Two small free-running wheels follow behind the feet of a 163 g toy robot that moves in short jerks on tables and floors.

- The axle line is 4 mm above the floor.
- Each wheel runs in a pocket 3.8 mm wide at its open front, which draft narrows to 3.6 mm at the back, with 4.4 mm of room above and behind the axle line.
- On both sides of the pocket, slots carry the axle. They are 2.3 mm high at the mouth and, by their draft, 2.2 mm at the axle. They reach at least 3.5 mm from the wheel's middle. The slots are open toward the front, and ribs on the body close them when the support is screwed on.
- Each wheel carries about 0.4 N and must survive an 850 mm drop of the robot.
- It must roll without grease, and fit either way round on both sides.
- The robot sets take 200,000 wheels a year.

Slots that are closed only at assembly let the wheel drop in complete, so wheel and axle can be one piece. That saves a steel pin and a pressing step, 200,000 times a year. Acetal runs dry against the support.

The tread is 8 mm across, which the axle height fixes. It is 3 mm wide and leaves at least 0.3 mm a side in the pocket. Both edges are bevelled by 0.5 mm, so they do not scrape the pocket.

The stub axles are 2 mm thick, with 0.2 mm of play in the slots. They end 3.2 mm from the middle, short of the slots' ends. The shape is the same from both sides, so nobody has to sort or turn it. It carries no tyre, because this wheel only follows and needs no grip.

The part in CadQuery (millimetres):

```python
"""Rear wheel, drawn lying flat: its axle runs along z, and z = 0 is the wheel's middle."""

import cadquery as cq

PIN = 2.0
REAR_WHEEL_D = 8.0

result = (
    cq.Workplane("XY")
    .circle(REAR_WHEEL_D / 2)
    .extrude(1.5, both=True)
    .faces("|Z")
    .edges()
    .chamfer(0.5)
    .union(cq.Workplane("XY").circle(PIN / 2).extrude(3.2, both=True))
)
```
